- Feeds a dressing diamond down towards a grinding wheel, 1 mm for each turn of a knob. Heights are from the top face of the fixed barrel it turns in.
- Barrel: bored 14 mm for the first 22 mm down, then 20 mm.
- The diamond's quill has an M10x1 nut thread from 48 to 91 mm down, in a hole that ends at 93 mm. It can't turn, and moves 25 mm down from there.
- A spring pushes the quill down with 40 to 82 N.
- An M5 screw with a 2.8 mm dog point stands in the barrel's wall 7 mm down; its tip ends 5.3 mm from the axis. It must keep the feed screw from lifting out.
- The knob has a 10 mm bore, up to 18 mm above the barrel, with a recess of 24 mm diameter and 2.8 mm depth at its foot.
- Turned by hand; grit and coolant mist near by.
- 300 a year.

The spring pulls this screw down through its thread, so a collar on the barrel's top face can carry the load. The collar is 22 mm across and 3 mm thick, and fits the knob's recess. It stands out of the recess by 0.2 mm, so the knob's foot clears the barrel. With the spring always pulling the same way, the thread stays on one flank and the feed has no lost motion.

Below the collar a 13.95 mm journal runs in the 14 mm bore. A groove 4.1 mm wide and 10.4 mm in diameter takes the dog point, with 0.65 mm on each side, so the point keeps the screw in without rubbing. A groove of 3.4 mm would do for the 2.8 mm point, but a bought M5 screw to ISO 4028 has a point up to 3.5 mm thick, 0.1 mm too much for it. In the wider groove even that point has 0.3 mm on each side, so the screw is fitted as bought.

The M10x1 thread reaches 88 mm down. With the quill fully out, about 14 mm of thread is still engaged, nearly one and a half diameters. An 8.4 mm undercut lets the threading tool run out before the journal.

The top is 10.03 mm, a press fit in the knob. All diameters share one axis, so the part is turned from C45 bar.

CAD program (FreeCAD, mm):

```python
"""Dresser screw."""

import FreeCAD as App
import Part
from FreeCAD import Vector

BARREL_TOP = 248
FEED_COLLAR = (22, 3)


def turned(points):
    """A half section of (radius, z), revolved about z."""
    corners = [Vector(r, 0, z) for r, z in points]
    section = Part.Face(Part.makePolygon(corners + corners[:1]))
    return section.revolve(Vector(0, 0, 0), Vector(0, 0, 1), 360)


def stepped(start, *steps, ends):
    """A shaft along z from start, in steps of (diameter, end); ends: its two chamfers."""
    levels = [start, *[end for _, end in steps]]
    skin = [(d / 2, z) for (d, end), begin in zip(steps, levels) for z in (begin, end)]
    (r0, z0), (r1, z1) = skin[0], skin[-1]
    first = [(r0 - ends[0], z0), (r0, z0 + ends[0])]
    last = [(r1, z1 - ends[1]), (r1 - ends[1], z1)]
    return turned([(0, z0), *first, *skin[1:-1], *last, (0, z1)])


neck = [(13.95, 238.95), (10.4, 243.05), (13.95, BARREL_TOP)]  # its groove takes dog points up to 3.5 thick
result = stepped(160, (10, 222.5), (8.4, 226), *neck, (FEED_COLLAR[0], BARREL_TOP + FEED_COLLAR[1]), (10.03, BARREL_TOP + 16), ends=(0.8, 0.5))
Part.show(result)
```
